Inside a robot's main arm runs a 21 mm cable bundle, behind a window 48 mm wide. The middle of this window needs a cover; the window runs on past both ends of it, where the bundle goes in and out.

Datum is the centre of a machined pad on the iron arm, 79 mm wide and 137 mm long, which can be tapped. The bundle lies on the centreline, 12 mm below the pad's face.

The cover also carries the welding cable on its outside. This cable is 18 mm thick and runs lengthwise, its centre 1 mm to one side of the centreline. Two bought clips hold it, 84 mm apart, each with one M5 screw 19 mm farther out to that side. The cable tugs at them with every move of the arm. Nobody can reach behind the cover to hold a nut. 1,500 a year.

The clips decide the thickness. Their screws must hold without nuts, so the plate is 5 mm S235 with two M5 threads cut right through it, about six turns each. They lie 20 mm off the centreline and 84 mm apart. A thin sheet would need welded or pressed-in nuts.

The outline is 78 × 136 mm with 8 mm corners, about 0.5 mm inside the pad all round. Four 4.5 mm holes, 62 × 120 mm apart, take M4 screws into the arm, their centres 7 mm outside the 48 mm window.

A 10 mm clip screw goes through 2 mm of clip and 5 mm of plate, so its tip stands 3 mm inside, clear of the bundle at 12 mm. The plate is laser-cut, tapped and painted; nothing needs bending.

The part in FreeCAD (millimetres):

```python
"""Arm cover. The origin is on the arm's shoulder axis, and the pad's centre is at y = 330; z = 0 is the outer face, and z = 5 lies on the pad."""

import FreeCAD as App
import Part
from FreeCAD import Vector

ARM_COVER = (78, 262, 398)
WELD_D = 18


def rect(u0, u1, v0, v1, r=0):
    return [(u0 + r, v0 + r, r), (u1 - r, v0 + r, r), (u1 - r, v1 - r, r), (u0 + r, v1 - r, r)]


def holes(d, places, depth):
    return [Part.makeCylinder(d / 2, depth, Vector(x, y, 0)) for x, y in places]


ARM_COVER_OUTLINE = rect(-ARM_COVER[0] / 2, ARM_COVER[0] / 2, *ARM_COVER[1:], 8)
WELD_CLIPS = [(39, z) for z in (ARM_COVER[1] + 26, ARM_COVER[2] - 26)]  # on the plate's edge; the screws lie 19 mm inward of it
thick = 5

piece = Part.makeBox(ARM_COVER[0], ARM_COVER[2] - ARM_COVER[1], thick, Vector(-ARM_COVER[0] / 2, ARM_COVER[1], 0))
corners = [e for e in piece.Edges if e.BoundBox.ZLength > thick / 2]
piece = piece.makeFillet(ARM_COVER_OUTLINE[0][2], corners)

cover_screws = holes(4.5, [c[:2] for c in ARM_COVER_OUTLINE], thick)
clip_screws = holes(5, [(x - WELD_D / 2 - 10, z) for x, z in WELD_CLIPS], thick)
result = piece.cut(cover_screws + clip_screws)
Part.show(result)
```
